- Fixed end for two hanging cable loops that feed a frame lifting 150 mm.
- Stands on the outer face of a vertical 19 mm steel side plate. Datum: that face, and the plate's top edge.
- Takes two M25 x 1.5 cable glands pointing down, 30 and 68 mm out from the face. They seat 124 mm above the top edge and measure 30 mm across flats.
- The lifting frame's beam is 170 mm out from the face.
- Load: only the cables' weight and their flexing.
- Six a year, so no tooling.

The glands sit well above the plate that has to carry them, so the part needs an upright and a shelf. An unequal angle is both. I saw a 40 mm slice off 152 x 89 x 6.4 mm section, with the long leg downwards.

That leg covers the 124 mm of height and still overlaps the side plate by about 22 mm for the weld. The short leg reaches 89 mm out. That takes in the outer gland at 68 and stays 81 mm away from the moving beam.

The 6.4 mm wall is thick enough to tap M25 x 1.5 directly, with about four turns, so no lock nuts are needed. A width of 40 mm leaves 7.5 mm beside each thread and takes the hexagon's 34.6 mm across corners. But rolled angle of this size has a root radius of about 12 mm: it reaches 18 mm out from the face, and the hexagon's corners come in to 12.7 mm, so the inner gland wouldn't seat flat on it. Before the post is welded on, I mill the root down to a radius of 5 mm over the whole 40 mm width, flush with both legs. It then ends 11.4 mm out, 1.3 mm short of the hexagon. A 10 mm end mill does this from the sawn side; the long leg would be in the way of a cutter from below. The angle is S355, which welds readily to the plate.

The model, in CadQuery:

```python
"""Cable post."""

import cadquery as cq

INCH = 25.4
SIDE_OUT = 435
LEAD_LOOP_Y = 465
MOTOR_LOOP_Y = 503
CABLE_LUG_W = 40

CABLE_POST = 3.5 * INCH, 6 * INCH, 0.25 * INCH
CABLE_POST_ROOT = 5  # milled down from the rolled 12, so that the inner gland seats flat
CABLE_POST_HOLES = [(0, y - SIDE_OUT) for y in (LEAD_LOOP_Y, MOTOR_LOOP_Y)]
GLAND_THREAD = 25  # a thread is drawn at its major diameter


def make_cable_post():
    """Holds the fixed ends of the cable loops. The side plate's face is y = 0; z = 0 is the post's top, 130 above the plate's top edge."""
    width, height, wall = CABLE_POST
    return (
        cq.Workplane("YZ")
        .polyline([(0, 0), (width, 0), (width, -wall), (wall, -wall), (wall, -height), (0, -height)])
        .close()
        .extrude(CABLE_LUG_W / 2, both=True)
        .edges(cq.selectors.NearestToPointSelector((0, wall, -wall)))
        .fillet(CABLE_POST_ROOT)
        .copyWorkplane(cq.Workplane("XY"))
        .pushPoints(CABLE_POST_HOLES)
        .hole(GLAND_THREAD, wall)
    )


result = make_cable_post()
```
